- Needed: 10,000 a year, 20 to a robot.
- Stands between a 3 mm aluminium side plate and a track wheel's inner bearing, and sets their distance: 20.5 mm from the plate's outer face to the bearing.
- An M4 stainless screw passes through wheel, spacer and plate and clamps them; the plate's hole is 4.3 mm.
- The bearing's inner ring is 6.9 mm across. Its outer ring, which turns, starts at 7.4 mm.
- The wheel's load, up to 125 N, acts 30.5 mm from the plate and tries to tip the spacer.
- The spacer stands still. Dry soil and dust reach it.

The load tips the joint at the plate with 125 x 30.5 = 3.8 N m, and only the screw's clamp keeps it closed. A plain 10 mm tube would need about 2.6 kN of clamp, close to what a stainless M4 gives. A foot of 16 mm needs about 1.8 kN, so I turn one, 3 mm thick, on a 10 mm stem.

At the other end the stem must press on the inner ring alone. It tapers over its last 2 mm to a nose of 6.8 mm, which stays clear of the turning ring. The 4.2 mm bore guides the screw closely, with a chamfer at each mouth.

It is a round part at 10,000 a year, so it comes off the lathe from 6061 bar.

CAD program (FreeCAD, mm):

```python
"""Axle spacer."""

import FreeCAD as App
import Part
from FreeCAD import Vector

LEAD_IN = 0.3
TRACK_X = 161  # middle plane of a track and of its wheels
DISC_T = 2
WHEEL_POST_L = 16
WHEEL_W = WHEEL_POST_L + 2 * DISC_T
SPACER_D, SPACER_BORE = 10, 4.2
FOOT_D, FOOT_T = 16, 3  # spreads a wheel's overhung load into the side plate
SPACER_NOSE_D, SPACER_NOSE_L = 6.8, 2  # bears on a bearing's inner ring only
FRAME_X = 130.5  # outer faces of the side plates
SPACER_L = TRACK_X - WHEEL_W / 2 - FRAME_X


def collar(d, thickness):
    """Radius and height of the corners of a chamfered disc that stands on z = 0."""
    return [(d / 2 - LEAD_IN, 0), (d / 2, LEAD_IN), (d / 2, thickness - LEAD_IN), (d / 2 - LEAD_IN, thickness)]


def nose(length):
    return [(SPACER_D / 2, length - SPACER_NOSE_L), (SPACER_NOSE_D / 2, length)]


STEM = [(SPACER_D / 2, FOOT_T), *nose(SPACER_L)]
AXLE_SPACER_OUTLINE = collar(FOOT_D, FOOT_T) + STEM

# bore with a lead-in at each end
bore = [
    (SPACER_BORE / 2 + LEAD_IN, SPACER_L),
    (SPACER_BORE / 2, SPACER_L - LEAD_IN),
    (SPACER_BORE / 2, LEAD_IN),
    (SPACER_BORE / 2 + LEAD_IN, 0),
]

points = [Vector(r, 0, z) for r, z in AXLE_SPACER_OUTLINE + bore]
profile = Part.Face(Part.makePolygon(points + points[:1]))
turned = profile.revolve(Vector(0, 0, 0), Vector(0, 0, 1), 360)

result = turned
Part.show(result)
```
